A robot's hollow lower arm has a hand hole at the shoulder that must be closed after the cables are in. The bundle enters there square to the wall, on the joint's axis, in a split grommet for a 42 mm hole. It can't be threaded, so two pieces meet on the centre line, and I want one drawing for both. Datum: the joint's axis, y along the arm. The opening is a circle of radius 72 drawn out by tangents to an end at y = 160, 40 wide with rounded corners. The wall round it is flat to about 95 mm from the axis. M4 threads lie 7.5 mm outside the opening's edge at the round end and up to 9.3 mm along the tail, on each side near (39, -69), (79, -3), (59, 75) and (33, 152). No load but the cables' tug. Indoors; 800 a year, two per robot.

One drawing for both sides works if the piece is flat and the pattern is symmetrical: the second piece is simply the first turned over. That rules out any bend or countersink, and leaves a plain laser-cut sheet of S235, 2.66 mm thick.

Its outer edge follows the opening with a lap of 15 mm, which grows along the straight flanks to 18.6 mm near the tail's corners. The screws then sit in the middle of the lap, 7.5 to 9.3 mm from either edge. The round end has a radius of 87 mm, inside the flat part of the wall, and the tail ends at y = 175. Four 4.5 mm holes match the M4 threads on its side.

The straight edge stops 0.2 mm short of the centre line, so the pair meets with a 0.4 mm gap and never jams. A half circle of 21 mm radius in that edge becomes the 42 mm hole that closes on the grommet.

The part in FreeCAD (millimetres):

```python
"""Shoulder cover."""

import math
import FreeCAD as App
import Part
from FreeCAD import Vector

SHEET = 2.66
CLEAR = {3: 3.4, 4: 4.5, 5: 5.5, 6: 6.6, 8: 9, 10: 11, 12: 13.5}


def polar(r, angle):
    return Vector(r * math.cos(math.radians(angle)), r * math.sin(math.radians(angle)), 0)


GROMMET = (34, 42, 47)
SHOULDER_WINDOW = (72, 160)
WINDOW_TAIL_W, COVER_LAP, COVER_SCREWS, COVER_SPLIT = 20, 15, 8, 0.4


def teardrop(r, x, y, blend):
    """The +x half of a circle drawn out by a tangent to a rounded corner, as edges from the bottom up."""
    a = math.degrees(math.atan2(y, x) - math.acos(r / math.hypot(x, y)))
    setback = blend * math.tan(math.radians(90 - a) / 2)
    centre = Vector(x - setback, y - blend, 0)
    start, end = centre + polar(blend, a), Vector(x - setback, y, 0)
    return [
        Part.Arc(Vector(0, -r, 0), polar(r, (a - 90) / 2), polar(r, a)).toShape(),
        Part.LineSegment(polar(r, a), start).toShape(),
        Part.Arc(start, centre + polar(blend, (a + 90) / 2), end).toShape(),
        Part.LineSegment(end, Vector(0, y, 0)).toShape(),
    ]


def window(size, lap=0):
    """Half of a hand hole in the arm's far wall, or what lies round it"""
    r, tail = size
    return teardrop(r + lap, WINDOW_TAIL_W + lap, tail + lap, 12 + lap)


def point_along(edges, distance):
    for e in edges:
        if distance <= e.Length:
            return e.valueAt(e.getParameterByLength(distance))
        distance -= e.Length


def window_screws(size):
    edges = window(size, COVER_LAP / 2)
    count = COVER_SCREWS // 2
    step = sum(e.Length for e in edges) / count
    points = [point_along(edges, (k + 0.5) * step) for k in range(count)]
    return [(round(p.x, 1), round(p.y, 1)) for p in points]


def make_arm_cover(size):
    """Half a cover. Two of them, one turned over, close round the harness."""
    edges = window(size, COVER_LAP)
    top, bottom = Vector(0, size[1] + COVER_LAP, 0), Vector(0, -size[0] - COVER_LAP, 0)
    edges.append(Part.LineSegment(top, bottom).toShape())
    cover = Part.Face(Part.Wire(edges)).extrude(Vector(0, 0, SHEET))

    cuts = [Part.makeCylinder(CLEAR[4] / 2, SHEET + 2, Vector(x, y, -1)) for x, y in window_screws(size)]
    cuts.append(Part.makeCylinder(GROMMET[1] / 2, SHEET + 2, Vector(0, 0, -1)))
    for tool in cuts:
        cover = cover.cut(tool)
    split = Part.makeBox(200 + COVER_SPLIT / 2, 400, SHEET + 2, Vector(-200, -200, -1))
    return cover.cut(split).removeSplitter()


result = make_arm_cover(SHOULDER_WINDOW)
Part.show(result)
```
